Two separate output shafts of a rover's gearbox meet end to end, and one bearing must carry both inner ends. One piece is needed.

Measure from the gearbox's middle plane along the common axis. The shafts' round ends are 2.95 mm in diameter and start 0.5 mm either side of the middle. Each turns at up to 58 rpm, sometimes in opposite directions, and loads the bearing with up to 30 N.

The bearing goes into a nylon wall from the left; the seat will be reamed to suit it. The wall's boss ends 1.7 mm left of the middle and 2.5 mm right of it. A loose gear turns on each shaft from 6.4 mm outward. On both sides the rim of another gear passes only 2.8 mm from the axis, between 3.0 and 6.1 mm from the middle. Grease is present.

A single straight bore keeps both shafts in line. I turn the bush from C360 brass, which runs well on greased steel at this speed and cuts cleanly.

The bore is 3.0 mm, 0.05 mm over the shafts. The length of 12.4 mm ends 0.2 mm short of the loose gears, which also trap the bush should its press fit ever creep. Each shaft then has 5.7 mm of bearing, and 30 / (2.95 x 5.7) is 1.8 MPa.

The neighbouring gears' rims limit the outside. At 4.5 mm diameter the bush clears them by 0.55 mm and still has a 0.75 mm wall.

A flange stops it against the boss, 1.7 mm left of the middle, so the bush ends up centred without measuring. The flange can be 6.4 mm across only because it is 0.8 mm thick and ends at 2.5 mm, before the rim begins. Chamfered ends help it into the seat.

The model, in OpenSCAD:

```openscad
// Centre bush.

$fn = 96;

LEAD_IN = 0.3;
END_PLAY = 0.2;
SHAFT_SEAT = 3;
FIRST_Y = 6.4;
BUSH_D = 4.5;
BUSH_BORE = SHAFT_SEAT;
BUSH_L = 2 * (FIRST_Y - END_PLAY);
// pressed in from the left up to its flange, it lies centred
BUSH_RIM = 6.4;
BUSH_FLANGE = 0.8;
BUSH_STOP = 1.7;
eps = 0.01;

// centred cylinder with both rims chamfered
module chamfered_cylinder(d, h, c) {
    rotate_extrude()
        polygon([
            [0, -h / 2],
            [d / 2 - c, -h / 2],
            [d / 2, -h / 2 + c],
            [d / 2, h / 2 - c],
            [d / 2 - c, h / 2],
            [0, h / 2]
        ]);
}

module bush() {
    difference() {
        union() {
            chamfered_cylinder(BUSH_D, BUSH_L, LEAD_IN);
            translate([0, 0, BUSH_STOP])
                cylinder(d = BUSH_RIM, h = BUSH_FLANGE);
        }
        cylinder(d = BUSH_BORE, h = BUSH_L + 2 * eps, center = true);
    }
}

bush();
```
